A hand lever that latches the swing arm of a rod feeder turns on a post on the arm's outer side. All distances are from the arm plate's outer face.

- Plate: 7.8 mm thick, with a seat 14 mm across and 3 mm deep and a 6.6 mm hole through its middle.
- Lever: back face 15.7 mm out, bore 10 mm, 5.6 mm thick at the bore. Beyond that is a 13 mm recess for whatever retains it.
- A hook on the lever pulls with up to 450 N, 28 mm out; a hand adds 200 N, 20 mm out.
- The lever turns by hand through most of a turn, without grease, in dirty water.
- The lever comes off for service with the post in place.
- 200 a year.

The hook pulls outside the lever, so the post must resist tipping as well as side load. I turn it from 303 stainless, which machines well and does not rust under the lever.

The body is 22 mm across and 15.6 mm long. Its wide foot resists the moment: 450 × 28 + 200 × 20 = 16.6 N m over a 10.6 mm radius is about 1.6 kN in the screw, which an M6 from behind holds easily. A 13.96 mm spigot, 2.8 mm long, centres it in the plate without bottoming. The outer shoulder, also 22 mm, steadies the tilting lever.

The journal is 9.94 mm across and 5.8 mm long, so a washer clamped on its end leaves the lever free. Bending there is about 6.5 N m, or 70 MPa. An M4 thread in the tip holds the washer, and the lever comes off without disturbing the M6 thread at the foot.

The part in CadQuery (millimetres):

```python
"""Lever post."""

import cadquery as cq

PITCH = {2.5: 0.45, 3: 0.5, 4: 0.7, 5: 0.8, 6: 1}
LEAD_IN = 0.4
INNER = 11
CHEEK_T = 7.8
CHEEK_OUT = INNER + CHEEK_T
LEVER_FACE = 44
LEVER_T = 9.5
LEVER_POST_D, LEVER_SPIGOT, LEVER_BORE = 22, 14, 10
JOURNAL_L = 5.6


def tapped(body, face, m, depth):
    """A blind thread, with the tap drill's run-out below it."""
    body = body.faces(face).workplane(origin=(0, 0, 0)).hole(m, depth)
    return body.faces(face).workplane(origin=(0, 0, 0)).hole(m - PITCH[m], depth + 3 * PITCH[m])


CHEEK_SEAT = 3
LEVER_BACK = LEVER_FACE - LEVER_T
POST_SHOULDER, POST_THREADS = LEVER_BACK - 0.1 - CHEEK_OUT, (9, 8.5)

foot, tip = 0.2 - CHEEK_SEAT, POST_SHOULDER + JOURNAL_L + 0.2

spigot = (
    cq.Workplane("XY", origin=(0, 0, foot))
    .circle((LEVER_SPIGOT - 0.04) / 2)
    .extrude(-foot)
    .faces("<Z")
    .edges()
    .chamfer(LEAD_IN)
)
journal = (
    cq.Workplane("XY", origin=(0, 0, POST_SHOULDER))
    .circle((LEVER_BORE - 0.06) / 2)
    .extrude(tip - POST_SHOULDER)
    .faces(">Z")
    .edges()
    .chamfer(LEAD_IN)
)
post = (
    cq.Workplane("XY")
    .circle(LEVER_POST_D / 2)
    .extrude(POST_SHOULDER)
    .edges("%CIRCLE")
    .chamfer(LEAD_IN)
    .union(spigot)
    .union(journal)
)

post = post.faces(">Z").workplane(origin=(0, 0, 0)).hole(4 - PITCH[4])
post = tapped(post, "<Z", 6, POST_THREADS[0])
post = post.faces(">Z").workplane(origin=(0, 0, 0)).hole(4, POST_THREADS[1])

result = post
```
